All control gear of our stacker goes on one carrier behind the front cover, wired on the bench and fitted as a unit. 200 a year.

Measured ahead of the steering axis, the motor's lead coil reaches 81 mm and the cover's inside begins at 210 mm. Below the coil the motor turns with the steering, and its terminal box sweeps out to 104 mm at heights 502 to 562. The leads that rise from the box into the coil sweep out to 101 mm, up to height 680. A steel shelf lies at height 350, and the underside of a 10 mm steel bridge at 820. The bridge must lift off upwards while the carrier stays. A battery connector starts 322 mm left of the middle.

It carries 7.4 kg: drives of 200 x 120 x 68 and 120 x 100 x 55 mm, three contactors 44 x 70 x 60, a computer 200 x 100 x 60, a safety controller 90 x 100 x 75, a converter 70 x 100 x 40, fuse holders 130 and 60 mm wide, three boxes up to 110 x 56, and a 140 x 90 board. All but the board have side ears for M4 screws. Leads arrive from behind; the drives shed part of their heat through their backs. A clamp for the end of the motor's lead coil goes on the carrier's back with two M4 screws.

I use one 5 mm sheet of aluminium 5052-H32, 624 mm wide, laser cut and bent twice. Aluminium spreads the drives' heat. At 5 mm it also gives an M4 thread 1.25 diameters of grip, so units screw straight in from the front without nuts behind.

The sheet's face stands 125 mm ahead of the steering axis. That leaves 85 mm in front, enough for the 75 mm deep safety controller, and 39 mm behind it for leads at the upper slot. Level with the lower slot, where the terminal box swings past, only 16 mm are left, and from there up to height 680, where the motor's own leads swing past, 19 mm. So leads to the lower slot, and any that run between the slots, must keep at least 70 mm to either side of the middle. Its left edge clears the battery connector by 10 mm.

The foot bends forward onto the shelf, where its screws lie open. The top bends back under the bridge and is tapped M5, so it is screwed from above and the bridge lifts away once those two screws and its own four are out. Both bends have an 8 mm inner radius, which this alloy takes without cracking.

The sheet is 468 mm high. The gap between shelf and bridge is 470 mm, and a sheet that filled it would leave nothing for the tolerances of welds and bends. Slotted shims, nominally 2 mm thick, are pushed in from the front at the two top screws and fill what is left.

Two things are asked of the neighbours. The top screws must be M5 x 20, to pass 10 mm of bridge and 2 mm of shim and fill the 5 mm thread; 16 mm ones would reach only 4 mm into it. The key switch's 4 mm lead, which is planned at height 812 under the carrier's top, must drop to 810, as the top's underside lies at 813.

The units sit in three rows, with the fuse holders under the lowest. Between the rows run two slots, 580 x 26 mm, so leads can come through near their terminals. A 20 mm hole passes the main supply lead to the fuses.

The part in OpenSCAD (millimetres):

```openscad
// Controller plate, as it stands in the truck: z is the height, the front is towards -y, and the steering axis is at x = 0, y = -350.

$fn = 96;
eps = 0.01;

SIDES = [1, -1];
CLEAR_6 = 6.6;  // ISO 273 clearance hole
SHELF_Z = 350;
BRIDGE_Z = 820;
RACK_GAP = 2;  // left under the bridge for the tolerances of welds and bends; shims fill it at the two top screws
RACK_Y = -475;
RACK_T = 5;
RACK_HALF = 312;
RACK_SLOTS = [540, 709];
RACK_SLOT = [2 * RACK_HALF - 44, 26, 10];  // length, height, corner
RACK_BEND = 8;  // inner radius
RACK_BACK = -412;
RACK_FRONT = -515;
LOOP_CLAMP_SCREWS = [for (x = [-75, -51]) [x, 680]];
RACK_FEET = [for (s = SIDES) [s * 302, -500]];
RACK_HEADS = [for (s = SIDES) [s * 150, -425]];
FUSE_WAY = [105, 395];
FUSE_WAY_D = 20;
MODULES = [  // x, z, width
    [-215, 455, 120],  // Steering drive
    [-20, 445, 200],   // Traction drive
    [130, 470, 44],    // Main contactor
    [200, 470, 44],    // Pump contactor
    [270, 470, 44],    // Charge contactor
    [205, 395, 130],   // Main fuse
    [-178, 384, 60],   // Steering fuse
    [-190, 628, 200],  // Computer
    [156, 628, 90],    // Safety controller
    [261, 628, 70],    // Converter
    [-220, 768, 110],  // Network switch
    [-90, 768, 90],    // Wireless client
    [230, 768, 100],   // Fuse block
];
MODULE_EAR = 12;
BOARD_AT = [25, 628];
BOARD = [140, 90];
BOARD_HOLES = [for (s = SIDES, t = SIDES) [s * (BOARD[0] / 2 - 5), t * (BOARD[1] / 2 - 5)]];

module_screws = [for (m = MODULES, s = SIDES) [m[0] + s * (m[2] + MODULE_EAR) / 2, m[1]]];
top = BRIDGE_Z - RACK_GAP;

// Points of an arc about centre, from angle a to angle b.
function arc(centre, r, a, b, steps = 24) =
    [for (i = [0 : steps]) let (t = a + (b - a) * i / steps) centre + r * [cos(t), sin(t)]];

// The section of the bent sheet, in (y, z).
module section() {
    outer = RACK_BEND + RACK_T;
    upper = [RACK_Y + outer, top - outer];
    lower = [RACK_Y - RACK_BEND, SHELF_Z + outer];
    polygon(concat(
        [[RACK_BACK, top]],
        arc(upper, outer, 90, 180),
        arc(lower, RACK_BEND, 0, -90),
        [[RACK_FRONT, SHELF_Z + RACK_T], [RACK_FRONT, SHELF_Z]],
        arc(lower, outer, -90, 0),
        arc(upper, RACK_BEND, 180, 90),
        [[RACK_BACK, top - RACK_T]]
    ));
}

module circles(d, points) {
    for (p = points) translate(p) circle(d = d);
}

// The openings in the upright wall, in (x, z).
module wall_openings() {
    for (z = RACK_SLOTS)
        translate([0, z])
            offset(r = RACK_SLOT[2])
                square([RACK_SLOT[0] - 2 * RACK_SLOT[2], RACK_SLOT[1] - 2 * RACK_SLOT[2]], center = true);
    circles(FUSE_WAY_D, [FUSE_WAY]);
    circles(4, concat(module_screws, LOOP_CLAMP_SCREWS));
    circles(3, [for (p = BOARD_HOLES) BOARD_AT + p]);
}

// Upright holes through a flange whose underside is at z.
module holes(d, points, z) {
    translate([0, 0, z - eps])
        linear_extrude(RACK_T + 2 * eps)
            circles(d, points);
}

difference() {
    rotate([90, 0, 90])
        linear_extrude(2 * RACK_HALF, center = true)
            section();
    translate([0, RACK_Y + RACK_T + eps, 0])
        rotate([90, 0, 0])
            linear_extrude(RACK_T + 2 * eps)
                wall_openings();
    holes(CLEAR_6, RACK_FEET, SHELF_Z);
    holes(5, RACK_HEADS, top - RACK_T);
}
```
